Two inverter cables must cross above a battery stack, from the cabinet's rear to its front, screened from hot gas that the cells may vent upward.

Datum: midway between the cables; y = 0 at the cabinet's mid-depth, rear positive; z from the module's underside; mm.
- Cables 17 thick, axes at x ±27.5, clipped at y ±170 by M5 screws at x ±11.5.
- The stack reaches z 200, from y −191 to 234.
- Front support: floor at z 21, M5 nuts at x ±14, y −209.
- Rear support: wall with its inner face at y 280 and two slots, 15.5 x 1.8, at x ±24, lower edge z 238.8.
- A third cable, also 17 thick, is clipped crosswise in front of the stack, M5 at x 28, z 52. Its axis lies at z 36, straight above the front nuts.
- Two rubber grommets for cables, 48 across, stand 2 high on the floor at x ±27.5, y −241.
- A hand may press on it with 100 N.
- It must come out forward and up, so that the stack can be lifted.
- 10,000 a year.

I make it as one folded strip of 1.2 mm galvanised steel, cut by laser: a foot on the floor, a leg up the front of the stack and a deck at z 240. Steel withstands the gas, and the 84 mm width covers both cables with 6 mm to spare.

The deck spans 478 mm. With 100 N in the middle the moment is 12 N m. A flat strip would see about 590 MPa and fold. With its long edges turned down by 12 mm it sees about 120 MPa and sags 1 mm. The rims end at z 228, still 28 mm above the stack.

At the rear, two tongues 14 mm wide rest in the wall's slots, so no screw is needed where no hand reaches. The foot has two 6 mm holes for M5 screws. The three cables come off first, as the third lies over these screws. With the screws out, the foot is raised over the grommets, which stand 2 mm high and begin 1 mm before it. The bridge then slides forward, 5.5 mm to free the tongues, and lifts away. Holes of 6.4 mm take clinch nuts for the cable clips.

The model, in FreeCAD:

```python
"""Cable bridge. Carries the two inverter cables over the stack, and screens them from its vents.

x = 0 is the cabinet's middle, so the brief's datum lies at x = -57.5; y and z are as in the brief.
"""

import math

import FreeCAD as App
import Part
from FreeCAD import Vector

DEPTH = 575
SHEET = 1.5
RELIEF = 4  # corner relief, from the outside of a fold
SILL_H = 21
REAR_Y = DEPTH / 2 - 6
CUT_R = 3
SHUNT_PITCH = 60
B_MINUS_X = -145
P_PLUS_X = -30
P_MINUS_X = B_MINUS_X + SHUNT_PITCH
CLIP_SCREW = 16
SPAN_X, SPAN_W, SPAN_T, SPAN_Z, SPAN_LEG, SPAN_FOOT, SPAN_RIM = (P_MINUS_X + P_PLUS_X) / 2, 84, 1.2, 240, -199, 17, 12  # bridge for the inverter cables
SPAN_SCREWS = [(SPAN_X + x, SPAN_LEG - 10) for x in (-14, 14)]
SPAN_CLIPS = [(x, y, s) for x, s in ((P_MINUS_X, 1), (P_PLUS_X, -1)) for y in (-170, 170)]  # place, and the side of the screw
SPAN_CLIP_SCREWS = [(x + s * CLIP_SCREW, y) for x, y, s in SPAN_CLIPS]
LEG_CLIP = (SPAN_X + 28, 36)  # the third cable's axis at its clip on the bridge's leg
TONGUE_X = (SPAN_X - 24, SPAN_X + 24)
TONGUE_W = 14
TONGUE_OUT = 4
CLINCH = {3: (4.2, 6.3, 1.5), 4: (5.4, 7.9, 2), 5: (6.4, 8.7, 2), 6: (8.7, 11, 4)}  # hole, body, height
LOOSE = {4: 5, 5: 6}  # screw holes that take up the scatter of bends and mouldings


def folded(normal, path, t):
    """Section of sheet with square bends of radius t. The points lie on one face; the metal is to their left, seen against the normal."""
    ways = [(b - a).normalize() for a, b in zip(path, path[1:])]
    lefts = [normal.cross(w) * t for w in ways]
    other = [p + n for p, n in zip(path, [lefts[0], *(a + b for a, b in zip(lefts, lefts[1:])), lefts[-1]])]
    faces = []
    for points, side in ((path, 1), (other, -1)):
        edges = []
        start = points[0]
        for p, a, b in zip(points[1:], ways, ways[1:]):
            outer = a.cross(b).dot(normal) * side > 0
            r = 2 * t if outer else t
            first, last = p - a * r, p + b * r
            middle = p + (b - a) * (r * (1 - math.sqrt(0.5)))
            edges.append(Part.LineSegment(start, first).toShape())
            edges.append(Part.Arc(first, middle, last).toShape())
            start = last
        edges.append(Part.LineSegment(start, points[-1]).toShape())
        faces.append(edges)
    near = Part.LineSegment(other[0], path[0]).toShape()
    far = Part.LineSegment(path[-1], other[-1]).toShape()
    return Part.Face(Part.Wire([*faces[0], far, *faces[1][::-1], near]))


t, half, rear = SPAN_T, SPAN_W / 2, REAR_Y - SHEET - 1

leg = [(SPAN_LEG - SPAN_FOOT, SILL_H), (SPAN_LEG + t, SILL_H), (SPAN_LEG + t, SPAN_Z - t), (rear, SPAN_Z - t)]
leg = [Vector(SPAN_X - half + RELIEF, y, z) for y, z in leg]
bridge = folded(Vector(1, 0, 0), leg, t).extrude(Vector(2 * (half - RELIEF), 0, 0))

rims = [(SPAN_X + half, SPAN_Z - SPAN_RIM), (SPAN_X + half, SPAN_Z), (SPAN_X - half, SPAN_Z), (SPAN_X - half, SPAN_Z - SPAN_RIM)]
rims = [Vector(x, rear, z) for x, z in rims]
parts = [folded(Vector(0, -1, 0), rims, t).extrude(Vector(0, -(rear - SPAN_LEG - RELIEF), 0))]
for x in TONGUE_X:
    parts.append(Part.makeBox(TONGUE_W, REAR_Y + TONGUE_OUT - rear, t, Vector(x - TONGUE_W / 2, rear, SPAN_Z - t)))
bridge = bridge.multiFuse(parts).removeSplitter()

# upright corners of the tongues' tips and of the foot
ends = (REAR_Y + TONGUE_OUT, SPAN_LEG - SPAN_FOOT)
corners = [e for e in bridge.Edges if abs(e.Length - t) < 1e-3 and any(abs(e.CenterOfMass.y - y) < 1e-3 for y in ends)]
bridge = bridge.makeFillet(CUT_R, corners)

holes = [Part.makeCylinder(CLINCH[5][0] / 2, 3 * t, Vector(x, y, SPAN_Z - 2 * t)) for x, y in SPAN_CLIP_SCREWS]
holes.append(Part.makeCylinder(CLINCH[5][0] / 2, 3 * t, Vector(LEG_CLIP[0], SPAN_LEG - t, LEG_CLIP[1] + CLIP_SCREW), Vector(0, 1, 0)))
holes += [Part.makeCylinder(LOOSE[5] / 2, 3 * t, Vector(x, y, SILL_H - t)) for x, y in SPAN_SCREWS]
bridge = bridge.cut(holes)

result = bridge
Part.show(result)
```
